- The lifting surface of one wing on a 0.2 g flapping drone.
- Datum: the inner end of the pitch axis; u toward the tip, v up.
- It is bonded flat to a frame 0.1 mm thick. The leading spar starts at u = 2.4, v = 0.3 mm, rises at 8° for 5.45 mm, then curves round to the tip at u = 11.2 mm.
- Three diagonal spars slope down and outward, and end at (3.8, −3.4), (7.3, −3.1) and (10.0, −1.7) mm. The innermost begins near (1.4, −1.6) mm, where a curve joins it to the root's lower corner at (1.05, −1.12) mm.
- The frame's root is a truss. Its upright runs from the start of the leading spar down to (2.34, −0.66) mm. Inboard of that, two teeth of the hinge key into slots in the frame, which end at v = −0.925 mm. The strip of frame below the slots reaches down to v = −1.12 mm; the film is bonded to it but stays clear of the slots.
- Area wanted: at least 28 mm².
- The bench is 5 mm below the pitch axis when the wing hangs; stay 1 mm clear of it.
- Air load is about 9 mN, reversing at up to 475 Hz.
- The frame weighs well under 1 mg, and this piece shouldn't add much to it.
- 80 a year.

Mass at the far end of a wing costs the most, so the film must be almost nothing. Polyester 2 µm thick over about 32 mm² weighs 0.09 mg; at 12 µm it would weigh 0.5 mg, as much as a frame might. The spars carry the bending, and the film only has to span the bays between them.

The outline follows the outside of the leading spar and the tip, so the film is bonded along the whole front edge. From there the trailing edge runs in smooth arcs through the ends of the diagonal spars, which leaves no long unsupported flap. The inner edge follows the innermost spar back to the root.

The lowest point is 3.5 mm below the pitch axis, 1.5 mm clear of the bench. Laser cutting suits the curved outline, needs no die for 80 a year, and doesn't drag on the thin film.

The part in FreeCAD (millimetres):

```python
"""Membrane."""

import math

import FreeCAD as App
import Part
from FreeCAD import Vector

MEMBRANE_T = 0.002
KEY_PLAY = 0.025
SHOULDER_V = -0.63
ROOT_V = -1.12
ROOT_U0 = 1.05
TOOTH_V = -0.9
WING_ROOT, EDGE_RISE, EDGE_L = (2.42, 0.33), 8, 5.45
WING_ARCS = [(5.8, 21), (2.4, 31), (0.45, 38), (1.25, 45), (4.7, 23), (13, 13), (6.5, 27)]  # radius and sweep, round the tip to the trailing edge
EDGE_W = 0.12
SPAR_ANGLE = -36.7
INNER_SPAR_L = 3.03
TRUSS = [(2.34, SHOULDER_V - KEY_PLAY), (2.62, ROOT_V), (4.15, 0.52)]  # foot of the upright, heel, nose


def polar(length, angle):
    """The vector of the given length and angle in the XY plane."""
    a = math.radians(angle)
    return Vector(length * math.cos(a), length * math.sin(a), 0)


def wing_edge():
    """The straight leading edge and the arcs after it."""
    start = Vector(*WING_ROOT, 0)
    end = start + polar(EDGE_L, EDGE_RISE)
    edges = [Part.LineSegment(start, end).toShape()]
    heading = EDGE_RISE
    for r, angle in WING_ARCS:
        centre = end + polar(r, heading - 90)
        middle = centre + polar(r, heading + 90 - angle / 2)
        heading -= angle
        arc_end = centre + polar(r, heading + 90)
        edges.append(Part.Arc(end, middle, arc_end).toShape())
        end = arc_end
    return edges, start, end


def wing_plan():
    """The whole wing's outline, from the root's underside outward."""
    edges, start, end = wing_edge()
    along = polar(1, SPAR_ANGLE)
    knee = end - along * INNER_SPAR_L
    root = Vector(ROOT_U0, ROOT_V, 0)

    # the arc leaves the knee in line with the spar; its middle lies halfway between tangent and chord
    chord = root - knee
    chord_dir = chord * (1 / chord.Length)
    toward = chord_dir - along
    middle = knee + toward * (chord.Length / 2 / toward.dot(chord_dir))

    edges.append(Part.LineSegment(end, knee).toShape())
    edges.append(Part.Arc(knee, middle, root).toShape())
    edges += Part.makePolygon([
        root,
        Vector(ROOT_U0, TOOTH_V - EDGE_W, 0),
        Vector(TRUSS[0][0], TOOTH_V - EDGE_W, 0),
        Vector(*TRUSS[0], 0),
        start,
    ]).Edges
    return Part.Face(Part.Wire(edges))


membrane = wing_plan().extrude(Vector(0, 0, MEMBRANE_T))

result = membrane
Part.show(result)
```
